Two upright posts on a walker hold a child's arm support. We need the head that goes on each post and receives the support's cross bar.

- Post: 20 mm square aluminium, with an M6 thread 14 deep in the middle of its top end.
- Cross bar: 20 mm square, running across the walker and parallel to two faces of the post. It is dropped in from above and taken out daily by the therapist.
- Locking: a bought star knob with an M5 x 20 stud, worked from the front.
- Load: a leaning child puts up to 100 N on each head, in any direction.

The head must not turn on its post. 80 pieces a year.

One block does both jobs: a slot below for the post and a slot above, at right angles, for the bar. It is milled from 6061-T6 bar, 50 x 42 x 62 mm, with 3 mm upright corners.

The lower slot is 20.3 wide and 12 deep, so its cheeks stop the head from turning. An M6 x 30 screw goes down through the 20 mm of metal between the slots and 10 mm into the post. Its head lies in the upper slot, where the bar can rest on it.

The upper slot is 22 wide and 30 deep, between 14 mm prongs. The knob's M5 thread is in the front prong, 16 mm above the slot's floor, so it meets the side of the bar. The stud can reach 6 mm into the gap, more than the 2 mm of play. The body below the slot has no cross hole: nothing would go through it, and it would only cost a drilling operation from the side.

The model, in build123d:

```python
"""Post fork. Takes the cross bar of an arm support."""

from build123d import *

POST = 20
FORK_L, FORK_W, FORK_H, FORK_SOCKET, FORK_GAP, FORK_DEPTH, FORK_KNOB_Z = 50, 42, 62, 12, 22, 30, 48
CLEAR = {3: 3.4, 4: 4.5, 5: 5.5, 6: 6.6, 8: 9}
UP, DOWN = (Align.CENTER, Align.CENTER, Align.MIN), (Align.CENTER, Align.CENTER, Align.MAX)


def facing(origin, way, x_dir=None):
    """A place whose z points this way."""
    return Location(Plane(origin, x_dir=x_dir, z_dir=way))


def blind(d, depth):
    Cylinder(d / 2, depth, align=DOWN, mode=Mode.SUBTRACT)


with BuildPart() as fork:
    with BuildSketch():
        RectangleRounded(FORK_L, FORK_W, 3)
    extrude(amount=FORK_H)
    Box(FORK_L, POST + 0.3, FORK_SOCKET, align=UP, mode=Mode.SUBTRACT)
    with Locations((0, 0, FORK_H)):
        Box(FORK_GAP, FORK_W, FORK_DEPTH, align=DOWN, mode=Mode.SUBTRACT)
    Hole(CLEAR[6] / 2)
    with Locations(facing((-FORK_L / 2, 0, FORK_KNOB_Z), (-1, 0, 0))):
        blind(5, FORK_L / 2)

result = fork.part
```
